Brow, roof and back of a dark cabinet, through whose roof a camera looks down. Sizes are from the lens axis and the roof's top face.

- It fits between side walls 269.6 mm apart and stands on a deck 349 mm below. M4 deck screws are 144 mm behind the axis, 100 mm either side. The cabinet's back is at 130 mm.
- In front it ends above a door, 129 mm ahead and 121 mm down.
- A tablet holder passes roof level 98 mm ahead, sloping down and forward at 18° from upright.
- The lens needs 38 mm clear. Its plate has M3 screws at 30 mm fore and aft, 35 mm either side.
- A filter knob, 48 mm across, turns 92 mm to the left on a 26 mm boss through the roof. Its three settings, 45° apart, must be readable. Its detent has two M3 screws 30.3 mm behind the axis, 85 and 99 mm left.
- A hood is held by M4 screws at 51 and 118 mm behind, 105 mm either side. A tablet's weight and a 10 N push tip it forward with 5.7 x 158 + 10 x 121 = 2100 N mm.
- A cable grommet needs a 14 mm hole 27 mm behind the axis, 105 mm right.
- Room light of 500 lux must stay out. Make 300 a year.

Every seam over the chamber is a possible light leak, so brow, roof and back are one strip of 1.21 mm DC01 steel, welded to the sides only along its edges. It is laser-cut, rolled and bent, with no dedicated tool for 300 a year.

The brow is rolled to 160 mm inside radius and meets the roof in a shallow bend. A square front corner, 129 mm ahead of the axis, would run into the tablet holder, which is only 98 mm ahead at roof level.

At the bottom the back turns outward in a 22 mm foot, so its two screws are reached from outside the chamber.

The knob's hole is 27 mm, 0.5 mm clear of the boss all round. Three small rings are engraved 0.3 mm deep at 35 mm radius, which is 11 mm beyond the knob's rim, so the knob never hides them.

The hood's 2100 N mm, over screw rows 67 mm apart, makes 31 N, little for the sheet. Cut outer edges are broken 0.3 mm.

CAD program (CadQuery, mm):

```python
"""Cabinet wrap. Brow, roof and back of the cabinet.

x runs forward, y to the right and z up; the lens axis is at x = 3, y = 0, and the roof's top face at z = 446.
"""

import math

import cadquery as cq

T = 1.21
BEND = 1.5
EDGE_BREAK = 0.3  # brushed on the panels whose cut edges a hand meets
M3_CLEAR = 3.4
M4_CLEAR = 4.5
GROMMET_HOLE = 14
SIDES = (-1, 1)
REAR = -152
DECK = 97
SIDE, BACK, ROOF, LINTEL, FOOT = 136, -127, 446, 325, 22
INSIDE = SIDE - T
BROW = [(132, LINTEL), (120, 405, 160), (50, ROOF)]
COLUMN = -36
AXIS = 3
LENS_PLATE_PITCH = (60, 70)
APERTURE = 38
KNOB_Y, CLICK, MARK_R = -92, 45, 35
RING_D = 44
RING_BOSS = 26
BLOCK = (16, 24, 7)
BLOCK_PITCH = 14
BLOCK_X = AXIS - RING_D / 2 - 0.3 - BLOCK[0] / 2


def grid(wide, high):
    return [(i * wide / 2, j * high / 2) for i in SIDES for j in SIDES]


BACK_SCREWS = [(REAR + 11, s * 100) for s in SIDES]
HOOD_SCREWS = [(x, s * 105) for x in (BACK + 12, COLUMN - 12) for s in SIDES]
PLATE_SCREWS = [(AXIS + x, y) for x, y in grid(*LENS_PLATE_PITCH)]
BLOCK_SCREWS = [(BLOCK_X, KNOB_Y + s * BLOCK_PITCH / 2) for s in SIDES]
ROOF_GROMMET = (-24, 105)


def folded(plane, points, thick=T, bend=BEND):
    """Section of a bent sheet that lies to the left of points; a third number is that corner's inside radius."""
    corners = [cq.Vector(*point[:2]) for point in points]
    ways = [(b - a).normalized() for a, b in zip(corners, corners[1:])]
    lefts = [cq.Vector(-way.y, way.x) * thick for way in ways]

    # ends of the flats, on the face along points and on the face to its left
    face, back = [corners[0]], [corners[0] + lefts[0]]
    for i in range(1, len(points) - 1):
        before, after = ways[i - 1], ways[i]
        turn = math.atan2(before.x * after.y - before.y * after.x, before.dot(after))
        radius = (points[i][2] if len(points[i]) > 2 else bend) + thick * (turn > 0)
        setback = radius * math.tan(abs(turn) / 2)
        start, end = corners[i] - before * setback, corners[i] + after * setback
        face += [start, end]
        back += [start + lefts[i - 1], end + lefts[i]]
    face.append(corners[-1])
    back.append(corners[-1] + lefts[-1])

    section = cq.Workplane(plane).moveTo(back[0].x, back[0].y)
    for side in (face, back[::-1]):
        section = section.lineTo(side[0].x, side[0].y)
        for start, end in zip(side[1:-1:2], side[2:-1:2]):
            section = section.lineTo(start.x, start.y).tangentArcPoint((end.x, end.y), relative=False)
        section = section.lineTo(side[-1].x, side[-1].y)
    return section.close()


def cut_edges(panel):
    """Both rims of the strip's outer cut faces; the holes stay sharp."""
    sides = panel.faces("<Y or >Y").edges().filter(lambda edge: abs(edge.Length() - T) > 0.01)
    lintel = panel.faces(cq.selectors.NearestToPointSelector((BROW[0][0], 0, LINTEL))).edges("|Y")
    foot = panel.faces("<X").edges("|Y")
    return panel.newObject(sides.vals() + lintel.vals() + foot.vals())


MARKS = [
    (AXIS + MARK_R * math.cos(math.radians(k * CLICK)), KNOB_Y + MARK_R * math.sin(math.radians(k * CLICK)))
    for k in (-1, 0, 1)
]
MARK_D, MARK_DEEP = 4, 0.3

wrap = folded("XZ", [*BROW, (BACK, ROOF), (BACK, DECK + T), (BACK - FOOT, DECK + T)]).extrude(INSIDE, both=True)
wrap = (
    wrap.copyWorkplane(cq.Workplane("XY", origin=(0, 0, ROOF)))
    .pushPoints([(AXIS, 0)])
    .hole(APERTURE, 12)
    .pushPoints([(AXIS, KNOB_Y)])
    .hole(RING_BOSS + 1, 12)
    .pushPoints(PLATE_SCREWS + BLOCK_SCREWS)
    .hole(M3_CLEAR, 12)
    .pushPoints(HOOD_SCREWS)
    .hole(M4_CLEAR, 12)
    .pushPoints([ROOF_GROMMET])
    .hole(GROMMET_HOLE, 12)
    .pushPoints(MARKS)
    .circle(MARK_D / 2 + 0.2)
    .circle(MARK_D / 2 - 0.2)
    .cutBlind(-MARK_DEEP)
)
wrap = (
    wrap.copyWorkplane(cq.Workplane("XY", origin=(0, 0, DECK + T)))
    .pushPoints(BACK_SCREWS)
    .hole(M4_CLEAR, 12)
)

result = cut_edges(wrap).chamfer(EDGE_BREAK)
```
